- Purpose: hold a radio tag at a known place on a rail, so that a passing robot can correct its position count.
- Datum: the hanger's centre, y outward from the rail's middle, z up from the rail's top.
- It sits on an aluminium hanger clamp, 80 mm along the rail. The clamp's underside is at z = −9 from y = 23 to 45, and its outer face is at y = 45. Two screw heads, 10.5 mm across, stand under it at x = ±26, y = 37.
- Tag: 12 mm across, 2 mm thick, self-adhesive. Nearby metal weakens it.
- The reader's middle passes at y = 50.25, with its top at z = −16. The robot's side plates pass at z = −14. Both can rise 0.5 mm.
- Load: the tag's own weight. Barn air, 0 to 40 °C.
- 100 pieces a year.

The tag's middle belongs over the reader's track, 5.25 mm outside the clamp's edge, so the holder is a small tongue that reaches out from under the clamp. Nylon keeps metal away from the tag's face, and printing needs no tool for 100 small pieces.

The tongue is 18 mm wide, 30 mm long and 3.5 mm thick. It ends at z = −12.5, which leaves 1 mm over the side plates when the robot rises. Its 18 mm also pass between the screw heads.

A pocket of 12.3 mm, 2 mm deep, opens downward and takes the tag flush. The tag then passes 3.5 mm above the reader, with 1.5 mm of nylon behind it. Its inner 0.75 mm, 3% of its face, still lies under the clamp's metal.

A lip 3 mm thick and 4 mm high bears on the clamp's outer face. It sets the reach while the glue cures. Nothing on the part sets its place along the rail, which is what the robot corrects its count by: the tongue could sit 11.75 mm off before it met a screw head. So the fitter measures 31 mm from the clamp's end to the tongue's side before the glue grips. The tongue's corners are rounded to 3 mm.

The part in FreeCAD (millimetres):

```python
"""Tag holder. Under a hanger's near clamp; it holds the tag out over the reader, all but 0.75 of it clear of the clamp's metal."""

import FreeCAD as App
import Part
from FreeCAD import Vector

PLAY = 0.3  # of the tag in its pocket, across
FLANGE = 5
FOOT_W = 90
CLAMP_H = 9
TAG_D, TAG_T, TAG_HOLDER = 12, 2, (18, 30, 3.5)
BASE_HALF = 32
SIDE_PLAY = 0.5  # the robot's play across the rail; it runs half of this toward the tag's side
CHEEK_T = 5
BRACKET_H = 23
BRACKET_T = 4
READER = (20, 18, 12)


def block(x, y, z):
    """A box between two sizes on each axis."""
    return Part.makeBox(x[1] - x[0], y[1] - y[0], z[1] - z[0], Vector(x[0], y[0], z[0]))


def both(size):
    return -size / 2, size / 2


TAG_Y = SIDE_PLAY / 2 + BASE_HALF + CHEEK_T + BRACKET_H - BRACKET_T - READER[2] / 2  # the reader's track
TAG_Z = -CLAMP_H - TAG_HOLDER[2]

wide, long, _ = TAG_HOLDER
tip = TAG_Y + wide / 2
p = block(both(wide), (tip - long, tip), (TAG_Z, -CLAMP_H))
p = p.makeFillet(3, [e for e in p.Edges if e.BoundBox.ZLength > TAG_HOLDER[2] / 2])
p = p.fuse(block(both(wide), (FOOT_W / 2, FOOT_W / 2 + 3), (-CLAMP_H, -FLANGE))).removeSplitter()
p = p.cut(Part.makeCylinder((TAG_D + PLAY) / 2, TAG_T, Vector(0, TAG_Y, TAG_Z)))

result = p
Part.show(result)
```
